A nut travels down inside the drive column of a valve. It needs a firm end stop, because people force the handwheel. Heights are from the top of the foot that the column stands on.

- The nut is 49.8 mm in diameter. Its lower face must halt at 62.46 mm.
- Forced by hand, it presses on the stop with 10.7 kN.
- The foot is aluminium, with a 45 mm bore.
- The column is screwed to the foot. Its bore is 50 mm, widened to 52 mm over the lowest 3 mm.
- A fixed flange of 44.7 mm diameter stands in the middle up to 15 mm. Above it a 42 mm bellows moves up and down.
- The stop must not rise with the nut, and there is no room for screws.
- Dry air, outside the vacuum. 300 a year.

The space left is a ring between the 44.7 mm flange and the 50 mm bore, so the stop is a tube: 45 mm inside, 49.8 mm outside and 62.46 mm long. The bellows keeps 1.5 mm all round.

Its section is π/4 × (49.8² − 45²) = 357 mm². At 10.7 kN that is 30 MPa, far below the yield of 6061-T6, so steel would gain nothing. The load goes straight down into the foot.

A rim at the lower end, 51.8 mm across and 2.8 mm high, sits in the column's widened mouth. Once the column is screwed down, the rim is caught with 0.2 mm of play and the tube cannot follow the nut.

It is turned, bored and parted from tube stock with a smaller bore, such as 40 mm, then faced to length, since the length sets where the nut halts. The bore is cut to 45 mm because the fixed flange has only 0.15 mm all round, and the bore of stock tube can be further out than that.

CAD program (FreeCAD, mm):

```python
"""Stop tube. Its rim lies between foot and column; the lead nut lands on it when the valve is shut."""

import FreeCAD as App
import Part
from FreeCAD import Vector
from math import acos, atan2, cos, hypot, sin, sqrt

GAP = 0.2
FLANGE_D = 305
AXIS_Z = FLANGE_D / 2
BODY_ABOVE = 435
BONNET_T = 14
BONNET_Z = AXIS_Z + BODY_ABOVE + BONNET_T
FOOT_Z = BONNET_Z + BONNET_T
LIFT = 182
OVERRUN = 10  # how far the linkage moves on after the valve's gate has come down
PIVOT, ARM_L, CRANK, STEM_LINK_L, LOWER_LINK_L, EAR = (-38, 430), 165, (46, 7), 30, 129, 151
STEM_TOP = 136
NUT_D = 49.8
STOP_RIM_D = 52
STOP_RIM_T = 3
FOOT_T = 20
COLUMN_Z = FOOT_Z + FOOT_T
COLUMN_BORE = 45


def linkage(lift):
    """Height above the valve bore's axis of the pin that hangs the gate's linkage on the nut's stem, for a lift of the linkage's lower end."""
    dx, dz = -PIVOT[0], lift + EAR - PIVOT[1]
    reach = hypot(dx, dz)
    a = atan2(dz, dx) + acos((ARM_L**2 + reach**2 - LOWER_LINK_L**2) / (2 * ARM_L * reach))
    u, v = CRANK
    crank = (PIVOT[0] + u * cos(a) - v * sin(a), PIVOT[1] + u * sin(a) + v * cos(a))
    return crank[1] + sqrt(STEM_LINK_L**2 - crank[0] ** 2)


STEM_AT = linkage(LIFT)
STEM_Z = AXIS_Z + STEM_AT
STEM_SHUT = linkage(-OVERRUN) - STEM_AT
STOP_TUBE_L = round(STEM_Z + STEM_TOP + STEM_SHUT - COLUMN_Z, 2)

rim_t = STOP_RIM_T - GAP
rim = Part.makeCylinder((STOP_RIM_D - GAP) / 2, rim_t)
tube = Part.makeCylinder(NUT_D / 2, STOP_TUBE_L - rim_t, Vector(0, 0, rim_t))
bore = Part.makeCylinder(COLUMN_BORE / 2, STOP_TUBE_L)

result = rim.fuse(tube).cut(bore).removeSplitter()
Part.show(result)
```
